A sample clamp hangs below a sideways arm, and its height is set by hand. The part in question joins the two. At the arm it slides in a reamed 6 mm hole, 33 mm long, and is locked by an M4 thumb screw. At the clamp it sits 12 mm deep in a collar of 6 mm bore, under an M3 set screw.

Users want at least 190 mm of height adjustment with the arm's hole always filled. It carries 2 kg straight down. If the clamp runs against a beaker, the machine gives way before 18 N sideways, acting up to 22 mm below this part's lower end. Wet solutions drip on it, and it is wiped daily. Yearly quantity is 40.

The sideways push decides the material. At the lowest setting 227 mm hang free, so the lever is 227 + 22 = 249 mm. 18 x 249 = 4,480 N mm on a 5.94 mm round gives 218 MPa. Soft stainless bar could take a set near that stress, and a bent rod dips every slide crooked. Stainless 420, hardened to spring temper, springs back with plenty in hand, and also resists the marks of the thumb screw.

The diameter is ground to 5.94 mm, so it slides in the 6 mm hole with 0.06 mm of play. The length is 260 mm: less 33 mm in the arm and 12 mm in the collar, 215 mm are left for adjustment. It stays a plain round bar, so the clamp can face any way. The ends are faced and chamfered 0.5 mm to enter both holes easily.

The model, in FreeCAD:

```python
"""Rod."""

import FreeCAD as App
import Part
from FreeCAD import Vector

LEAD_IN = 0.5
ROD_D = 6
ROD_PLAY = 0.06
ROD_L = 260

rod = Part.makeCylinder((ROD_D - ROD_PLAY) / 2, ROD_L)
rod = rod.makeChamfer(LEAD_IN, [e for e in rod.Edges if isinstance(e.Curve, Part.Circle)])

result = rod
Part.show(result)
```
